A gate guards the drop from a simulator's boarding deck, and a post stands on each side of it. Heights are from the deck. The post rises from the aluminium bulwark's top at 510 mm to the level of the side rails' top, 1180. Its inner face is the gateway's edge. From outboard, a lower rail 60 wide and 180 high meets it, centred at 950 mm.

One post carries the gate, 43 kg and about a metre wide, on hinges at 660 and 1040 mm. The other takes a lock on its gateway face, with two M6 screws at 920 and 1000 mm, 34 mm in from the aft face. I'd like one piece for both sides. People may push with 1 kN at the top. Room: 80 mm fore and aft, 150 across. Yearly number: 80.

Both posts are short cantilevers on the bulwark. A rectangular tube of 70 × 130 × 4 mm in aluminium 6063-T6 is enough: 1 kN at the top, 670 mm up, bends it about its weak axis with 19 MPa, and moves it little more than 1 mm. The gate, swung open, hangs its 43 kg about 0.53 m from the post's middle, which adds 6 MPa: 25 MPa in all. That leaves a margin for the softening beside a weld. The 70 mm side is 5 mm wider than the rail on each side, but the tube's corners are rounded by 6 mm, so the weld there lies on the rounding and not on a flat ledge. The rail's sides still meet the post within 0.1 mm, and the weld fills the corner beside them.

It is sawn from stock to 670 mm and drilled in a jig.

Left open, its top would be a sawn end of 62 × 122 mm inside, just where people put their hands. So a cap closes it: a 4 mm aluminium plate of 61 × 121 mm, set flush into the top, welded all round and dressed smooth. The plate's corners are rounded by 2 mm, as the tube's are inside; square ones would catch there.

A 4 mm wall would give an M6 screw only four turns, so the lock's two holes are 9 mm, for rivet nuts. They go through one narrow face only. On the lock's side that face looks into the gateway. On the other side the same piece has it outboard, where the rail's end covers both holes. So one part serves both.

The model, in build123d:

```python
"""Gate post. It lies along x, which runs up from the bulwark's top; y points aft. The heights below count from 3190 under the deck."""

import math
from build123d import *

SKIN = 4
BULWARK_Z = 3700
CABIN_BAR = 60
GATE_LOCK_Z = 4150
LOCK_SCREWS = (-40, 40)
RIVET_NUT = (9, 14, 6)
RAIL_Z = 4290  # middle of the side rail, whose top the post reaches
RAIL_H = 160
BOX_BAR, BOX_BAR_WALL = (70, 130), 4  # the tube's section, fore and aft and across, and its wall
CAP_T = 4  # a plate of 61 x 121, its corners rounded by 2, closes the top, where people put their hands
HIGH = (Align.CENTER, Align.CENTER, Align.MAX)
Z = Vector(0, 0, 1)


def tan(degrees):
    return math.tan(math.radians(degrees))


def at(origin, z_dir=Z, x_dir=None):
    """A place whose z runs along z_dir."""
    return Location(Plane(origin=origin, x_dir=x_dir, z_dir=z_dir))


def drill(points, out, d, depth):
    """Holes from points on a face that looks along out."""
    with Locations(*(at(p, out) for p in points)):
        Cylinder(d / 2, depth, align=HIGH, mode=Mode.SUBTRACT)


def hollow(w, h, wall, length, start=0, end=0, bevel=0, radius=None):
    """Rectangular hollow section along x from 0, w across y, with its ends mitred about z and its start bevelled about y; radius: of its corners, if it is no stock section."""
    radius = radius or 1.5 * wall
    with BuildPart() as part:
        with BuildSketch(Plane.YZ.offset(-w)):
            RectangleRounded(w, h, radius)
            RectangleRounded(w - 2 * wall, h - 2 * wall, radius - wall, mode=Mode.SUBTRACT)
        extrude(amount=length + 2 * w)
        split(bisect_by=Plane((0, 0, 0), z_dir=(1, -tan(start), -tan(bevel))))
        split(bisect_by=Plane((length, 0, 0), z_dir=(-1, tan(end), 0)))
    return part.part


def tapped(beam, points, out, wall, m=8):
    """A hollow section with holes through one wall, for threads or rivet nuts."""
    with BuildPart() as part:
        add(beam)
        drill(points, out, m, wall)
    return part.part


RAIL_TOP = RAIL_Z + RAIL_H / 2
LOCK_BACK = SKIN + CABIN_BAR / 2

holes = [(GATE_LOCK_Z + k - BULWARK_Z, BOX_BAR[0] / 2 - LOCK_BACK, -BOX_BAR[1] / 2) for k in LOCK_SCREWS]

with BuildPart() as post:
    add(tapped(hollow(*BOX_BAR, BOX_BAR_WALL, RAIL_TOP - BULWARK_Z), holes, -Z, BOX_BAR_WALL, RIVET_NUT[0]))
    with BuildSketch(Plane.YZ.offset(RAIL_TOP - BULWARK_Z)):  # the cap and its weld, which runs into the wall
        RectangleRounded(BOX_BAR[0] - BOX_BAR_WALL, BOX_BAR[1] - BOX_BAR_WALL, BOX_BAR_WALL)
    extrude(amount=-CAP_T)

result = post.part
```
